- Presses a piezo drive module onto its runner with 70 N. Rated hold depends on this force, and nobody adjusts it at assembly.
- Datum: the chassis' side face.
- Module: a trough 6 mm wide and 17 mm long; its floor, with a bonded blade on it, lies 0.1 mm above the datum.
- Two shoulder screws, 28 mm apart and centred on the module: shoulder 2.5 mm across, heads 4.2 mm across with their undersides 1.5 mm above the datum.
- Beside one of these screws stand two 3 mm screw heads, 4 mm to either side.
- Height errors of up to 0.06 mm may change the force by no more than 10 N.
- Static load, indoors, 0 to 50 °C; 200 a year and no press tool.

The limit on force error asks for a rate below 167 N/mm. A leaf of 0.7 mm hard 301 strip, held under the screw heads' inner edges, gives about 150 N/mm, so 0.06 mm costs 9 N.

It is laser-cut and formed with four bends. The flat middle bears on the module, and the ends rise 0.7 mm to lie under the heads. Its two inner bends are formed 3.5 degrees further than they sit, which makes the 70 N when the screws are run home. One degree there is worth about 21 N, so each leaf is checked before assembly: at its working height, under such heads, it must press with 70 N within 10%.

Each end carries 35 N on an 8.1 mm arm. At 5.8 mm wide the leaf sees about 600 MPa, which suits hard strip, and it still fits the 6 mm trough. Toward the ends the moment falls, so the width tapers to 4.4 mm and passes the neighbouring screw heads with 0.3 mm on each side. The 2.8 mm holes are loose on the shoulders.

The model, in CadQuery:

```python
"""Preload spring. A leaf that bears on the module. The shoulder screws are run home on their shoulders, and their heads hold its ends at working height.

It is drawn as it sits under load; as formed, its two inner bends go 3.5 degrees further.
Z = 0 is the underside of its flat middle, 0.1 mm above the chassis' side face, and +Z points to the screw heads.
"""

import math

import cadquery as cq

DRIVE_SPAN = 28  # between the shoulder screws
BLADE_T = 0.1
SPRING_T, SPRING_W, SPRING_END_W, SPRING_R, SPRING_HOLE = 0.7, 5.8, 4.4, 3, 2.8
SPRING_FLAT, SPRING_WIDE, SPRING_KNEE, SPRING_TAPER = 4, 5, 10.5, 11.5  # from its middle
SHOULDER_L = 1.5
SPRING_RISE = SHOULDER_L - BLADE_T - SPRING_T


def spring_outline(stretch=0):
    """The leaf from above; in the flat each half is longer by stretch."""
    taper = SPRING_TAPER + stretch
    span = DRIVE_SPAN + 2 * stretch
    side = [(taper, SPRING_END_W / 2), (SPRING_WIDE, SPRING_W / 2),
            (-SPRING_WIDE, SPRING_W / 2), (-taper, SPRING_END_W / 2)]
    middle = (
        cq.Workplane("XY")
        .polyline(side + [(x, -y) for x, y in side[::-1]])
        .close()
        .extrude(SPRING_W, both=True)
    )
    holes = (
        cq.Workplane("XY")
        .pushPoints([(-span / 2, 0), (span / 2, 0)])
        .circle(SPRING_HOLE / 2)
        .extrude(SPRING_W, both=True)
    )
    return (
        cq.Workplane("XY")
        .slot2D(span + SPRING_END_W, SPRING_END_W)
        .extrude(SPRING_W, both=True)
        .union(middle)
        .cut(holes)
    )


# The corners of the two skins lie on the bisectors of the bends
bend = math.atan2(SPRING_RISE, SPRING_KNEE - SPRING_FLAT)
shift = SPRING_T / 2 * math.tan(bend / 2)
half = [
    (SPRING_FLAT + shift, 0),
    (SPRING_KNEE + shift, SPRING_RISE),
    (DRIVE_SPAN, SPRING_RISE),
    (DRIVE_SPAN, SPRING_RISE + SPRING_T),
    (SPRING_KNEE - shift, SPRING_RISE + SPRING_T),
    (SPRING_FLAT - shift, SPRING_T),
]
spring = (
    cq.Workplane("XZ")
    .polyline(half + [(-x, z) for x, z in half[::-1]])
    .close()
    .extrude(SPRING_W, both=True)
)
# Inside of the bends, then outside
spring = (
    spring.edges("|Y")
    .filter(lambda e: abs(e.Center().x) < SPRING_TAPER
            and SPRING_T / 2 < e.Center().z < SPRING_RISE + SPRING_T / 2)
    .fillet(SPRING_R)
)
spring = (
    spring.edges("|Y")
    .filter(lambda e: abs(e.Center().x) < SPRING_TAPER
            and (e.Center().z < 1e-4 or e.Center().z > SPRING_RISE + SPRING_T - 1e-4))
    .fillet(SPRING_R + SPRING_T)
)

result = spring.intersect(spring_outline())
```
